This part hangs the left knee servo of a small biped on the flat front web of the thigh. The datum is the servo's output axis and the underside of its lugs. The case is 20 mm wide, reaches 27 mm down, and runs from +10.9 to −30.1 mm lengthwise; M3 lug holes are at +14.4 and −33.6 mm, ±5 mm across. Their screws run into two nut bars, each 16 × 6 mm and 3 mm thick, bonded under the sheet that the lugs lie on. The thigh's web is parallel to the case's long side, 13.5 mm from the axis, on the left as one looks toward lengthwise + with the output up, with 2.2 mm holes at −32 and −8 mm lengthwise, 10 and 22 mm below the lugs. A pivot with a 4.2 mm shank sits under the case on the output axis, and the shin's arm turns 31.5 mm below the lugs. The servo stalls at 1.3 N m. One is made a year.

The servo needs holding at its lugs, its pivot and the thigh, and one folded piece can reach all three. I use 1.2 mm 5052 aluminium, laser-cut. A C 20 mm wide wraps the case's underside and ends and turns in under the lugs. Its floor extends sideways and turns up into a flange 32 mm long, which lies on the thigh's web. The flange's inner face is 2.3 mm from the case, enough for M2 heads 1.6 mm high, so the screws go in before the servo. At stall the two screw columns, 24 mm apart, each take 1,300 / 24 = 54 N, or 27 N per screw. The floor's outside is 28.7 mm below the lugs, 2.8 mm clear of the shin. Each end wall has an 8 mm lightening hole.

The model, in FreeCAD:

```python
"""Knee holder left. In the knee servo's frame; the flange at +y is screwed to the thigh's web."""

import math

import FreeCAD as App
import Part
from FreeCAD import Vector

T = 1.2  # sheet thickness
BEND = 1.2  # inside radius
STRIP = 20  # width of the C
LIGHT = 8  # lightening holes
M2_CLEAR = 2.2
M3_CLEAR = 3.4
CASE_L = 41
SHAFT_OFF = 9.6  # output from the middle of the case
CASE_DOWN = 27
LUG_PITCH = (48, 10)
NEAR, FAR = CASE_L / 2 - SHAFT_OFF, -CASE_L / 2 - SHAFT_OFF
LUG_HOLES = [(-SHAFT_OFF + i * LUG_PITCH[0] / 2, j * LUG_PITCH[1] / 2) for i in (-1, 1) for j in (-1, 1)]
LIP_PLAY = 0.5
PIVOT_D = 4.2
HOLDER_HALF = 29.5  # from the middle of the case to the outside of an end wall
LEG_FLOOR = CASE_DOWN + 0.5
HOLDER_NEAR, HOLDER_END = HOLDER_HALF - SHAFT_OFF, HOLDER_HALF + SHAFT_OFF
KNEE_SIDE = 13.5  # knee axis from the thigh's web
KNEE_SCREWS = [(x, z) for x in (-32, -8) for z in (-22, -10)]  # in the knee servo's frame
X = Vector(1, 0, 0)
Z = Vector(0, 0, 1)
FRONT = Vector(0, -1, 0)


def folded(normal, *corners):
    """Section of folded sheet. Its outside runs through the corners, turning left at each."""
    outside = [Vector(*c) for c in corners]
    across = [normal.cross((b - a).normalize()) * T for a, b in zip(outside, outside[1:])]
    inside = [p + before + after for p, before, after in zip(outside, [Vector(), *across], [*across, Vector()])]
    inside.reverse()
    edges = []
    for points, radius, end in ((outside, BEND + T, inside[0]), (inside, BEND, outside[0])):
        start = points[0]
        for before, corner, after in zip(points, points[1:], points[2:]):
            back = (before - corner).normalize() * radius
            ahead = (after - corner).normalize() * radius
            middle = corner + (back + ahead) * (1 - math.sqrt(0.5))
            edges.append(Part.LineSegment(start, corner + back).toShape())
            edges.append(Part.Arc(corner + back, middle, corner + ahead).toShape())
            start = corner + ahead
        edges.append(Part.LineSegment(start, points[-1]).toShape())
        edges.append(Part.LineSegment(points[-1], end).toShape())
    return Part.Face(Part.Wire(edges))


def holes(d, depth, direction, centres):
    """Round holes of one size."""
    return [Part.makeCylinder(d / 2, depth, Vector(*c), direction) for c in centres]


def holder_section(floor):
    """A C that wraps a servo's bottom and ends, and turns in under its lugs."""
    near, far, low = HOLDER_NEAR, -HOLDER_END, -floor - T
    corners = [(FAR - LIP_PLAY, 0), (far, 0), (far, low), (near, low), (near, 0), (NEAR + LIP_PLAY, 0)]
    return folded(FRONT, *[(x, STRIP / 2, z) for x, z in corners])


low, (x0, z0), (x1, z1) = -LEG_FLOOR - T, KNEE_SCREWS[0], KNEE_SCREWS[-1]
holder = holder_section(LEG_FLOOR).extrude(FRONT * STRIP)
flange = folded(X, (x0 - 4, 0, low), (x0 - 4, KNEE_SIDE, low), (x0 - 4, KNEE_SIDE, z1 + 4))
holder = holder.fuse(flange.extrude(X * (x1 - x0 + 8))).removeSplitter()

cutters = holes(M2_CLEAR, T, FRONT, [(x, KNEE_SIDE, z) for x, z in KNEE_SCREWS])
cutters += holes(M3_CLEAR, T, -Z, [(x, y, 0) for x, y in LUG_HOLES])
cutters += holes(PIVOT_D, T, Z, [(0, 0, low)])
cutters += holes(LIGHT, 2 * HOLDER_END, X, [(-HOLDER_END, 0, -11)])
holder = holder.cut(cutters)

result = holder.removeSplitter()
Part.show(result)
```
